- Job: hold two rubber buffers on a crane's column, where they end the swing of the jib. One set is needed on each side.
- Datum: the column's front face and its vertical centre line. The face is flat to 80 mm on either side of the line.
- Buffers: 50 mm in diameter, each with one M10 x 28 stud, one above the other at 56 mm pitch.
- Their axes meet the face 50.4 mm from the centre line and lean 20° outward from square.
- The buffers' seat stands 16.1 mm from the face, measured along those axes.
- The column's wall has a 16 mm clearance hole behind each stud.
- Load: 50 J a stop, shared by both buffers, along their axes.
- Indoors, with cutting dust.
- 400 a year.

The buffers must meet the jib squarely although the column's face stands 20° off. One mitre cut does that, so I saw the lug from 50 mm wide S235 bar and weld it to the column.

On its axis the lug is 16.1 mm long; the mitre makes it 7.0 mm at the outer edge and 25.2 mm at the inner one. At 50 mm it is as wide as a buffer. Its foot covers 24 to 77 mm from the centre line, which keeps it on the flat of the face with 3 mm left for the weld.

The two buffers take up 106 mm, so a height of 120 mm backs both fully. Two M10 threads run right through, about 16 mm long on the axis, and the studs' ends pass into the column's holes. The lug is the same above and below its middle, so turned over it serves the other side.

The part in CadQuery (millimetres):

```python
"""Stop lug. Its origin is the middle of the buffers' seat; z runs along their axes, away from the column, x away from the column's centre line, and y is upright."""

from math import cos, radians, sin, tan
import cadquery as cq

COLUMN_W = 200
PIVOT_Y = 210
SLEW_HALF = 110  # swing to each side of straight ahead
BUFFER_H = 30
BUFFER_M = 10
BUFFER_RADIUS = 85
BUFFER_OFF = 28
LUG_W = 50
LUG_H = 120
BOX_W = 80
LUG_LEAN = SLEW_HALF - 90
LUG_L = (PIVOT_Y - COLUMN_W / 2 - BUFFER_RADIUS * sin(radians(LUG_LEAN))) / cos(radians(LUG_LEAN)) - BOX_W / 2 - BUFFER_H

rise = LUG_W / 2 * tan(radians(LUG_LEAN))

# turns its buffers square to the jib
lug = (
    cq.Workplane("XZ")
    .polyline([
        (-LUG_W / 2, 0),
        (-LUG_W / 2, -LUG_L - rise),
        (LUG_W / 2, -LUG_L + rise),
        (LUG_W / 2, 0),
    ])
    .close()
    .extrude(LUG_H / 2, both=True)
    .faces(">Z")
    .workplane(origin=(0, 0, 0))
    .pushPoints([(0, -BUFFER_OFF), (0, BUFFER_OFF)])
    .hole(BUFFER_M)
)

result = lug
```
